We need the runner on which a 45 kg drone lands; it has one each side, 850 mm apart. Two legs come down to each runner, 155 mm either side of its middle, and end in split clamps 54 mm long with a 20 mm round bore. Inside each clamp two opposed pegs, 4 mm across and 1.8 mm high, point at each other horizontally and set the leg's place.

The runner should make the footprint at least as long as it is wide. The van bay allows 1,100 mm. In a gentle nose-down landing the front tips of both runners carry the whole weight, 221 N each. Grass, stones and rain are normal. Yearly need: 60.

The clamps ask for a round 20 mm section, so drawn tube sawn to length does the job, with only the peg holes to drill.

I make it 950 mm long, more than the 850 mm between the runners and well inside the van. Each tip then stands 293 mm out from the end of its clamp. With a 1 mm wall the section modulus is 270 mm³, and 221 × 293 / 270 = 240 MPa. That is about half the yield of 7075-T6, which is why I choose it over a softer alloy.

The limit is about 460 N on one tip, so a hard nose-down landing will bend the runner. I accept that for a part that unclamps.

Two 4.5 mm holes go straight through at 155 mm either side of the middle. They take the pegs with 0.5 mm to spare, and lie level with the tube's axis, where bending stress is lowest.

The model, in FreeCAD:

```python
"""Skid. It is drawn standing on one end, at z = 0, so its middle lies at z = 475; y is horizontal when it is fitted."""

import FreeCAD as App
import Part
from FreeCAD import Vector

LEG_X = 155
SKID_L = 950
SKID_WALL = 1
LEG_D = 20
SKID_HOLE = 4.5
OVERRUN = 1  # the drill starts and ends this far outside the tube


def tube(outside, inside, length):
    return Part.makeCylinder(outside / 2, length).cut(Part.makeCylinder(inside / 2, length))


SKID_HOLES = [Vector(0, -LEG_D / 2 - OVERRUN, SKID_L / 2 + end * LEG_X) for end in (-1, 1)]

skid = tube(LEG_D, LEG_D - 2 * SKID_WALL, SKID_L)
for point in SKID_HOLES:
    skid = skid.cut(Part.makeCylinder(SKID_HOLE / 2, LEG_D + 2 * OVERRUN, point, Vector(0, 1, 0)))

result = skid
Part.show(result)
```
